We need the piece that joins a mower's drive wheel to its gearmotor. Distances run outward along the axle from the gearbox's face.

- The stainless shaft is 8 mm thick with two flats, 6 mm apart, from 21.8 mm to its end at 53.8 mm. The end is tapped M4 for a retaining screw and a 12 mm washer.
- A fixed bearing nose, 20.4 mm across, ends at 20.3 mm. A shaft seal sits in it and must be kept from mud.
- The wheel has a hexagon socket, 26.2 mm across flats, from 24.8 to 36.8 mm. Its web follows, 3 mm thick, with a hole of 16.7 mm.
- A 3 mm washer and an M16 nut, 8 mm high, clamp the web.

The torque is 1.6 N m in normal work and 3 N m when the wheel is blocked. Owners may take the wheel off. The yearly number is 100,000.

The flats of the shaft are the tightest spot. Over a grip of 15 mm they bear 23 MPa at 1.6 N m and 43 MPa when the wheel is blocked. Glass-filled nylon carries that, does not rust and can be moulded with both hexagon and bore.

The outside is a 26 mm hexagon, 15.5 mm long, which ends at the wheel's web. A short pilot of 16.4 mm centres the wheel, and an M16 stub takes the nut.

The stub is moulded plain with a little draft. A lathe then cuts the thread and a 13 mm relief behind it, so no parting line crosses the thread.

Toward the gearbox a skirt reaches 2.5 mm over the bearing nose, with about 0.7 mm of air round it, and keeps mud off the seal. The hub is hollow between skirt and bore, which avoids a thick lump of plastic. It ends flush with the shaft, so the M4 screw and its washer hold it on.

The part in CadQuery (millimetres):

```python
"""Wheel hub. A hexagon that drives the wheel, and the M16 stub for its nut.

Z runs outward along the axle. z = 0, where the hexagon begins, lies 21.3 mm from the gearbox's face.
HUB_X and WHEEL_X count from the middle of the mower, 111.2 mm inward of that face.
"""

import math
import cadquery as cq

WALL = 3
PRESS = 0.06
SHAFT_D = 8
FLAT_DEEP = 1
SEAT_D = 16
HUB_X = 132.5
HUB_AF = 26
STUB_D = 16
STUB_L = 17
STUB_NECK = 13
STUB_PILOT_D, STUB_DRAFT, STUB_RELIEF = 16.4, 0.6, (2, 6)
HUB_GRIP, HUB_LAND_Z = 15, 10  # two flats over this length bear 23 MPa at the rated torque, where the wheel slips, and 43 when it is blocked
HUB_SKIRT = 3.5  # it laps the bearing nose and keeps mud off the seal
WHEEL_X = 135
WHEEL_W = 29
WEB_Z = (WHEEL_W - WALL) / 2
HUB_L = WHEEL_X + WEB_Z - HUB_X


def slope(degrees):
    return math.tan(math.radians(degrees))


def post(d, z0, z1, draft=0.75):
    """A round boss or hole, d across at z0 and narrowing by its draft toward z1."""
    far = d - 2 * abs(z1 - z0) * slope(draft)
    low, high = (d, far) if z1 > z0 else (far, d)
    cone = cq.Solid.makeCone(low / 2, high / 2, abs(z1 - z0), cq.Vector(0, 0, min(z0, z1)))
    return cq.Workplane(obj=cone)


def prism(sketch, z0, z1, draft=1.0):
    """The sketch at z0, narrowing by its draft toward z1."""
    solid = cq.Workplane("XY").placeSketch(sketch).extrude(abs(z1 - z0), taper=draft)
    return (solid if z1 > z0 else solid.mirror("XY")).translate((0, 0, z0))


def turned(*points):
    """Revolves the outline (r, z) about Z."""
    return cq.Workplane("XZ").polyline(points).close().revolve(360, (0, 0, 0), (0, 1, 0))


def shaft_section(flats, grip=0.0):
    """Section of the 8 mm shaft with the given number of flats, made smaller by grip."""
    return (
        cq.Sketch()
        .circle((SHAFT_D - grip) / 2)
        .parray(SHAFT_D - FLAT_DEEP - grip / 2, 0, 360, flats)
        .rect(SHAFT_D, SHAFT_D, mode="s")
        .reset()
    )


def shaft_bore(flats, length, mouth, land, end):
    """The bore for a motor shaft: it grips over a length about the height land, and opens by its draft toward both ends."""
    bore = prism(shaft_section(flats, PRESS), land - length / 2, land + length / 2, 0)
    for z in (mouth, end):
        start = land + math.copysign(length / 2, z - land)
        if abs(z - land) > length / 2:
            bore = bore.union(prism(shaft_section(flats, PRESS - 2 * abs(z - start) * slope(0.6)), z, start, 0.6))
    return bore.union(post(SHAFT_D + 1.2, mouth, mouth + math.copysign(0.6, land - mouth), 45))


r, neck, (low, high), end = STUB_D / 2, STUB_NECK / 2, [HUB_L + z for z in STUB_RELIEF], HUB_L + STUB_L

hub = (
    cq.Workplane("XY")
    .polygon(6, HUB_AF / math.cos(math.radians(30)))
    .extrude(HUB_L, taper=0.75)
    .faces(">Z")
    .edges()
    .chamfer(0.6)
    .union(post(HUB_AF - 0.3, 0, -HUB_SKIRT))
    .cut(post(SEAT_D + 5.8, -HUB_SKIRT, HUB_L - WALL))
    .union(post(SHAFT_D + 6, HUB_L - 1, 0))
    .union(post(STUB_PILOT_D, HUB_L, low, STUB_DRAFT))  # centres the wheel
    .union(turned((0, low), (neck, low), (neck, high), (r, high), (r, end - r + neck), (neck, end), (0, end)))
    .cut(shaft_bore(2, HUB_GRIP, 0, HUB_LAND_Z, HUB_L + STUB_L))
)

result = hub
```
